A walking toy's drive sits in a split box; this is its left half, 60,000 a year, for dry indoor use. Points are rearward/up from the crank axis, depths from the split, in mm.
- Crank journal 3.4 at 0/0, 120 rpm; cranks at depth 9.5.
- Its gear, 16.7 across, depth 3.3–5.3; body floor at −8.9.
- Steel pins 1.5×18, centred on the split, at 5.7/8.2 and 5.4/17.7; gears end at depths 5.5 and 0.1.
- Motor 6×8 at 10.2/25.9, back at depth 8, leads attached.
- Wheel axle 1.5 at 12.8/−6.3.
- Leg guide peg 2.0 at −5.1/3.6, depth 11.5–13.5.
- Flipper shaft 2.0, at 0/25.7 to 0/28.3; the head of its link, 4.6 across, moves with it, reaches depth 7.6 and rises to 30.6.
- Board 1.0 thick at 1.7/34, tab 4.4 wide; its 12 mm cell at −0.3, top 42.1, covered.
- Right half's pegs 2.0×3 at −7.3/11, −7.2/25, 14.6/−1.4, 14.7/13.9.
- Plug tongue 1.45 wide through the rear wall at 16–17.2, height 0.8–11.3.
- Shell tongues 5×1.1 at −10/5, −10/19, 17.2/−4.8, 14.5/27.

Every shaft runs across the split, so this half is a tub that opens toward it and moulds without slides. It is ABS with 1.2 mm walls. The inside is 8 mm deep, and the outer face at 9.2 stays 0.3 clear of the crank.

The journal runs in a plain 3.55 mm hole, enough at 120 rpm. The steel pins press into blind holes in pillars that end 0.2 mm short of their gears. Small bosses outside close those holes.

The gear reaches 8.35 below the crank, into the bottom wall, so that wall has a window; the body's floor covers it.

Two ribs and the box's corner cradle the motor. A slit from the rim lets it go in with its leads on. Above, a hood covers this side of the cell, and a slot in its wall holds the board's tab.

The leg's peg stands outside on a 3 mm boss. Six-sided holes, 1.9 across flats, grip the right half's pegs.

The part in CadQuery (millimetres):

```python
"""Left gearbox. x runs rearward and z up, with the crank axis at x = -1, z = 14; the split is y = 0, and depth runs toward -y."""

import math
import cadquery as cq

DRAFT, FINE_DRAFT, SHUT_OFF = 1.0, 0.6, 3.0
PEG_D = 2.0
PEG_LENGTH = 3.0
BOSS_D = 4.2
SEAT = 2.8
STEEL_PRESS = 0.02
GRIP = 0.1
RUN, SLIP, LEAD = 0.2, 0.1, 0.3
CORNER = 0.6
HEM_Z = 4.0
FLOOR_T = 1.1
RIB = 1.1
MODULE = 0.5
FACE_WIDTH = 2.0
PINION_TEETH, WHEEL_TEETH, OUTPUT_TEETH = 8, 30, 32
PINION_LENGTH = 5.6
THIN_D, THIN_LENGTH, THICK_D = 1.5, 18, 2.0
JOURNAL_PLAY = 0.15
THIN_END = THIN_LENGTH / 2 + SLIP
RED_WAY, YELLOW_WAY, MOTOR_WAY = 55, 92, 60  # from each shaft to the next
OUTPUT_Y, RED_Y, YELLOW_Y = -3.3, 2.1, 7.5  # the right face of each wheel
MOTOR_D = 8.0
MOTOR_FLATS = 6.0


def polar(centre, radius, angle):
    return centre[0] + radius * math.cos(math.radians(angle)), centre[1] + radius * math.sin(math.radians(angle))


CRANK = (-1.0, 14.0)  # x, z, as for all shafts
RED = polar(CRANK, MODULE * (OUTPUT_TEETH + PINION_TEETH) / 2, RED_WAY)
YELLOW = polar(RED, MODULE * (WHEEL_TEETH + PINION_TEETH) / 2, YELLOW_WAY)
MOTOR = polar(YELLOW, MODULE * (WHEEL_TEETH + PINION_TEETH) / 2, MOTOR_WAY)
BOX_IN, BOX_WALL, BOX_FRONT, BOX_REAR, BOX_CHIN_R, BOX_HEEL_R = 8.0, 1.2, -11.0, 16.2, 9.5, 4.7
BOX_OUT = BOX_IN + BOX_WALL
BOX_BOTTOM, GEAR_WINDOW = HEM_Z + FLOOR_T + LEAD, (4.2, 13.5)  # the window's rear and top
BOX_NAPE = MOTOR[0] + MOTOR_FLATS / 2 + SLIP + BOX_WALL
BOX_TOP = MOTOR[1] + MOTOR_D / 2 + SLIP + BOX_WALL
BOX_PEGS = [(-8.3, 25.0, 180), (-8.2, 39.0, 180), (13.6, 12.6, 0), (13.7, 27.9, 0)]  # x, z, direction of the wall
FRONT_TONGUES = (19.0, 33.0)
REAR_TONGUES = (9.2, 41.0)
TONGUE_W = 5.0
WHEEL_D = 8.8
WHEEL_PROUD = 0.7
AXLE = (11.8, HEM_Z - WHEEL_PROUD + WHEEL_D / 2)
BOARD_X = 0.7
BOARD_Z = 48.0
BOARD_T = 1.0
BOARD_TAB = 4.4
BOARD_R = 0.5
HEAD_ROOM = 8.0
CELL_D = 12.0
CELL_H = 6.6
CELL_X = -2.0
CELL_LIFT = 0.5
WIRE_D = 0.7
HOOD_X, HOOD_W = BOARD_X + CELL_X, CELL_D + 2 * (2 * RUN + BOX_WALL)
HOOD_Z = (BOARD_Z + BOARD_T + RUN, BOARD_Z + BOARD_T + CELL_LIFT + CELL_H + LEAD + BOX_WALL)
EAR_Z = BOX_TOP - 3
CRANK_T = 1.8
JOURNAL_D = 3.4
GUIDE_DISTANCE = 6.2
GUIDE_WAY = 145
GUIDE = polar(CRANK, GUIDE_DISTANCE, GUIDE_WAY)
CRANK_Y = BOX_OUT + RUN + SLIP
LEG_Y = CRANK_Y + CRANK_T + RUN
LEG_T = 2.0
ECCENTRIC = 1.3
LINK_LENGTH = 27.0
PRONG_Z = (14.8, 25.3)
PRONG_WALL = 1.15


def tan(angle):
    return math.tan(math.radians(angle))


def span(start, end):
    return cq.Vector(*end) - cq.Vector(*start)


def turned(profile, start, end):
    """A solid of revolution: (radius, distance) pairs along the line from start toward end."""
    points = [(0, profile[0][1]), *profile, (0, profile[-1][1])]
    body = cq.Workplane("XZ").polyline(points).close().revolve(360, (0, 0, 0), (0, 1, 0))
    return cq.Workplane(obj=body.val().moved(cq.Plane(origin=start, normal=span(start, end)).location))


def stud(d, start, end, draft=0.0):
    """A boss or pin, d across at its end and wider toward its root."""
    length = span(start, end).Length
    return turned([(d / 2 + length * tan(draft), 0), (d / 2, length)], start, end)


def peg(start, end, d=PEG_D):
    """A pin with a lead-in at its end."""
    length = span(start, end).Length
    return turned([(d / 2, 0), (d / 2, length - LEAD), (d / 2 - LEAD / 2, length)], start, end)


def bore_steps(start, end, seat):
    """A hole's (depth, extra width): a lead-in, a straight seat, and past the seat the draft."""
    length = span(start, end).Length
    rest = [(seat, 0), (length, -2 * (length - seat) * tan(DRAFT))] if length > seat + 0.8 else [(length, 0)]
    return [(0, LEAD), (LEAD, 0), *rest]


def socket(start, end, d):
    return turned([((d + more) / 2, depth) for depth, more in bore_steps(start, end, SEAT)], start, end)


def hex_socket(start, end, across_flats=PEG_D - GRIP, seat=SEAT):
    """A six-sided hole toward -y, with corners up and down; its flats crush into its corners, so it bears more interference than a round one."""
    x, y, z = start
    rings = [
        cq.Workplane(cq.Plane(origin=(x, y - depth, z), xDir=(0, 0, 1), normal=(0, -1, 0)))
        .polygon(6, (across_flats + more) / math.cos(math.radians(30)))
        .val()
        for depth, more in bore_steps(start, end, seat)
    ]
    return cq.Workplane(obj=cq.Solid.makeLoft(rings, True))


def shaft_seat(start, end, d):
    """A long hole that narrows by the draft to a straight seat at its far end."""
    length = span(start, end).Length
    mouth = d / 2 + (length - PEG_LENGTH) * tan(FINE_DRAFT)
    return turned([(mouth + LEAD / 2, 0), (mouth, LEAD), (d / 2, length - PEG_LENGTH + LEAD), (d / 2, length)], start, end)


def blade_y(x, z, start, end, draft):
    """A rectangle at y = start that runs on to y = end and narrows by the draft (widens, if that is negative)."""
    width, height, less = x[1] - x[0], z[1] - z[0], abs(end - start) * tan(draft)
    return (
        cq.Workplane("XZ", origin=((x[0] + x[1]) / 2, start, (z[0] + z[1]) / 2))
        .rect(width, height)
        .workplane(offset=start - end)
        .rect(width - 2 * less, height - 2 * less)
        .loft(ruled=True)
    )


def polygon(spots):
    return cq.Wire.makePolygon([cq.Vector(*spot) for spot in spots], close=True)


def rounded(corners):
    """A closed outline through (spot, radius) pairs."""
    face = cq.Face.makeFromWires(polygon([spot for spot, _ in corners]))
    for spot, radius in corners:
        corner = cq.selectors.NearestToPointSelector((*spot, 0)).filter(face.Vertices())
        face = face.fillet2D(radius, corner)
    return face.outerWire()


def rounded_rect(x, z, radius):
    return rounded([((x[0], z[0]), radius), ((x[1], z[0]), radius), ((x[1], z[1]), radius), ((x[0], z[1]), radius)])


def drafted(plan, depth, draft):
    """An outline of the side view, drawn from the split toward -y; it narrows by the draft (widens, if that is negative)."""
    end = plan.offset2D(-depth * tan(draft), "intersection")[0].moved(cq.Location((0, 0, depth)))
    return cq.Workplane(obj=cq.Solid.makeLoft([plan, end]).moved(cq.Plane.named("XZ").location))


def hollow(plan, depth):
    """The room inside a moulding: the plan drawn with draft, and rounded where the walls meet the floor."""
    return drafted(plan, depth, FINE_DRAFT).faces("<Y").edges().fillet(CORNER)


def about(middle, size):
    return middle - size / 2, middle + size / 2


def at_y(spot, y):
    return spot[0], y, spot[1]


def gearbox_plan(inset=0.0):
    front, rear, nape, bottom, top = BOX_FRONT + inset, BOX_REAR - inset, BOX_NAPE - inset, BOX_BOTTOM + inset, BOX_TOP - inset
    step = YELLOW[1] + 1 - inset * 0.41
    return rounded([((front, bottom), BOX_CHIN_R - inset), ((rear, bottom), BOX_HEEL_R - inset), ((rear, step), 2.5 - inset),
                    ((nape, step + rear - nape), 1.5 + inset), ((nape, top), 2 - inset), ((front, top), 5 - inset)])


def gearbox_notches():
    """What the left half's rim gives up: an opening for the link's head, and seats for the plug and the shells' tongues."""
    notch = lambda x, z, depth: blade_y(x, z, -depth, 1, -SHUT_OFF)
    rim = lambda x: about(x, 2 * BOX_WALL + 0.6)
    seat = lambda x, z: notch(rim(x), about(z, RIB + RUN), (TONGUE_W + RUN) / 2)
    return [notch(about(BOARD_X, HEAD_ROOM), (BOX_TOP - BOX_WALL - 0.5, BOARD_Z), BOX_IN),
            notch(rim(BOX_REAR), (PRONG_Z[0] - 0.05, PRONG_Z[1] + 0.05), PRONG_WALL / 2 + 0.45),
            *[seat(BOX_FRONT, z) for z in FRONT_TONGUES], *[seat(BOX_NAPE if z > YELLOW[1] else BOX_REAR, z) for z in REAR_TONGUES]]


def gearbox_windows():
    """Openings in the left wall that both halves have: slot for the flipper shaft, seat of the board."""
    return (
        cq.Workplane("XZ", origin=(0, -BOX_IN + 0.5, 0))
        .moveTo(CRANK[0], CRANK[1] + LINK_LENGTH)
        .slot2D(2 * ECCENTRIC + 0.4 + THICK_D + RUN, THICK_D + RUN, 90)
        .moveTo(BOARD_X, BOARD_Z + (BOARD_T + RUN) / 2)
        .rect(BOARD_TAB + BOARD_R + RUN, BOARD_T + RUN)
        .extrude(BOX_WALL + 1)
    )


def hood_plan(inset=0.0):
    """The hood over the cell, in the side view."""
    return rounded_rect(about(HOOD_X, HOOD_W - 2 * inset), (EAR_Z, HOOD_Z[1] - inset), BOX_WALL + 1 - inset)


def board_room(spare=0.0):
    """The open storey under the hood, in which the board lies."""
    return blade_y(about(HOOD_X, HOOD_W + 2 * spare), (EAR_Z - spare, HOOD_Z[0]), -BOX_IN, 1, -SHUT_OFF)


def gearbox_tub(boss_d):
    """The left half, with what the right half shares with it."""
    room = hollow(gearbox_plan(BOX_WALL), BOX_IN)
    for x, z, way in BOX_PEGS:
        slot = cq.Workplane("XY").center(*polar((x, z), 1.5, way)).slot2D(3 + boss_d, boss_d).val()
        room = room.cut(drafted(slot, BOX_IN, -FINE_DRAFT))
    axle_boss = (
        cq.Workplane("XZ", origin=(AXLE[0] + BOSS_D / 2, SEAT - BOX_OUT, AXLE[1] - BOSS_D / 2))
        .rect(2 * BOSS_D, 2 * BOSS_D)
        .extrude(BOX_IN)
        .edges("|Y")
        .fillet(BOSS_D / 2)
    )
    room = room.cut(axle_boss)

    # shuts the cell in, and carries the board
    hood = drafted(hood_plan(), BOX_OUT, FINE_DRAFT).cut(hollow(hood_plan(BOX_WALL), BOX_IN)).cut(board_room(1))

    tub = (
        drafted(gearbox_plan(), BOX_IN, -FINE_DRAFT)  # under the hood the top's draft runs the other way
        .intersect(board_room())
        .union(drafted(gearbox_plan(), BOX_OUT, FINE_DRAFT))
        .cut(room)
        .union(hood)
    )
    for shaft in (RED, YELLOW):
        tub = tub.union(stud(THIN_D + 2, at_y(shaft, -BOX_OUT), at_y(shaft, -THIN_END - 1), DRAFT))
    tub = tub.union(stud(PEG_D + 1, at_y(GUIDE, -BOX_OUT), at_y(GUIDE, -LEG_Y + RUN)))
    tub = tub.union(peg(at_y(GUIDE, -LEG_Y + RUN), at_y(GUIDE, -LEG_Y - LEG_T)))
    for opening in [*gearbox_notches(), gearbox_windows()]:
        tub = tub.cut(opening)
    tub = tub.cut(socket(at_y(AXLE, SEAT - BOX_OUT), at_y(AXLE, -BOX_OUT), THIN_D + RUN))
    return tub.cut(socket(at_y(CRANK, -BOX_IN), at_y(CRANK, -BOX_OUT), JOURNAL_D + JOURNAL_PLAY))


def motor_window():
    return cq.Workplane("XZ", origin=at_y(MOTOR, -BOX_IN + 0.5)).rect(3, 6).extrude(BOX_WALL + 1.5)


def gear_window():
    """The output gear's teeth stand in the left half's bottom; the shells' floor covers them."""
    return blade_y((BOX_FRONT - 1, GEAR_WINDOW[0]), (BOX_BOTTOM - 1, GEAR_WINDOW[1]), OUTPUT_Y - FACE_WIDTH - 0.6, 1, -SHUT_OFF)


def lead_slit():
    """From the rim to the motor's window, so that the motor goes in with its leads on."""
    return blade_y(about(MOTOR[0] - 1.3, WIRE_D + 0.5), (MOTOR[1] + 2, BOX_TOP + 1), -BOX_OUT - 0.5, 1, -SHUT_OFF)


def make_left_gearbox():
    half = gearbox_tub(BOSS_D - 0.1)

    # the motor's cradle: two ribs, with the rim's corner
    x, z = MOTOR[0] - MOTOR_FLATS / 2 - SLIP, MOTOR[1] - MOTOR_D / 2 - SLIP
    cradle = polygon([(x - RIB, BOX_TOP - 0.6), (x - RIB, z - RIB), (BOX_NAPE - 0.6, z - RIB), (BOX_NAPE - 0.6, z), (x, z), (x, BOX_TOP - 0.6)])
    half = half.union(drafted(cradle, BOX_IN + 0.3, -FINE_DRAFT))

    # its walls meet the floor square, so that the motor's back lies flat
    pocket = rounded_rect(about(MOTOR[0], MOTOR_FLATS + 2 * SLIP), about(MOTOR[1], MOTOR_D + 2 * SLIP), CORNER)
    half = half.cut(drafted(pocket, BOX_IN, FINE_DRAFT))

    for shaft, face in ((RED, RED_Y), (YELLOW, YELLOW_Y)):
        end = at_y(shaft, face - FACE_WIDTH - PINION_LENGTH - RUN)
        half = half.union(stud(THIN_D + 2, at_y(shaft, -BOX_IN), end, FINE_DRAFT))
        half = half.cut(shaft_seat(end, at_y(shaft, -THIN_END), THIN_D - STEEL_PRESS))
    half = half.cut(motor_window()).cut(gear_window()).cut(lead_slit())
    for x, z, _ in BOX_PEGS:
        half = half.cut(hex_socket((x, 0, z), (x, -2 * PEG_LENGTH, z)))
    return half


result = make_left_gearbox()
```
